In a stepless friction drive, a roller is wedged between two hardened steel cones and passes the torque from one to the other.

The facing cone flanks are parallel and 22 mm apart. The roller's axis lies midway, along the flanks, but may be a degree out. Where it touches, the cones are 13 to 43 mm across. The contact force is 53 to 69 N. Speed reaches about 2,800 rpm, in traction grease.

It turns on a 4 x 13 x 5 ball bearing, centred between two fork legs 9 mm apart. The bearing must not creep in the roller. It has to keep its shape and surface for years, as any flat would be felt in the cutting speed. One per machine, 3,000 a year.

The flank spacing fixes the diameter at 22 mm. Small contacts under steady rolling call for bearing steel, so this is 100Cr6, turned as a ring, hardened to 60 HRC, then ground on crown and seat.

A straight roller would ride on one edge as soon as its axis tilted. I crown it to a 30 mm radius, so it touches each cone in a small spot. One degree of tilt moves that spot by only 30 × sin 1° = 0.5 mm, well inside the width.

The width is 7 mm, which leaves 1 mm to each fork leg. The seat is 12.99 mm for a 13 mm bearing, a light press that stops creep. It is open on one side for pressing and grinding. On the other, a lip 1 mm thick with a 10.5 mm hole stops the outer ring, and puts the bearing in the roller's middle.

CAD program (build123d, mm):

```python
"""Roller."""

from collections import namedtuple
from math import asin, cos
from build123d import *

Turned = namedtuple("Turned", "outside inside", defaults=[()])


def bored(start, *steps, edge=0.3):
    """The inside of a sleeve from its steps (diameter, end), with a lead-in at each open mouth."""
    ends = [start, *(z for _, z in steps)]
    points = [p for k, (d, z) in enumerate(steps) for p in ((d, ends[k]), (d, z))]
    (first, low), (last, high) = points[0], points[-1]
    return ([(first + 2 * edge, low), (first, low + edge)] if first else points[:1]) + points[1:-1] + ([(last, high - edge), (last + 2 * edge, high)] if last else points[-1:])


ROLLER_D, ROLLER_WIDTH, ROLLER_CROWN = 22, 7, 30
SEAT_FIT = 0.01
NARROW_RING = 5
ROLLER_EDGE = ROLLER_D - 2 * ROLLER_CROWN * (1 - cos(asin(ROLLER_WIDTH / 2 / ROLLER_CROWN)))
ROLLER = Turned([(ROLLER_EDGE, -ROLLER_WIDTH / 2), (ROLLER_D, 0), (ROLLER_EDGE, ROLLER_WIDTH / 2)], bored(-ROLLER_WIDTH / 2, (10.5, -NARROW_RING / 2), (13 - SEAT_FIT, ROLLER_WIDTH / 2)))

crown, seat = ([(d / 2, z) for d, z in points] for points in ROLLER)
with BuildPart() as part:
    with BuildSketch(Plane.XZ):
        with BuildLine():
            ThreePointArc(*crown)
            Polyline(crown[0], *seat, crown[-1])
        make_face()
    revolve(axis=Axis.Z)

result = part.part
```
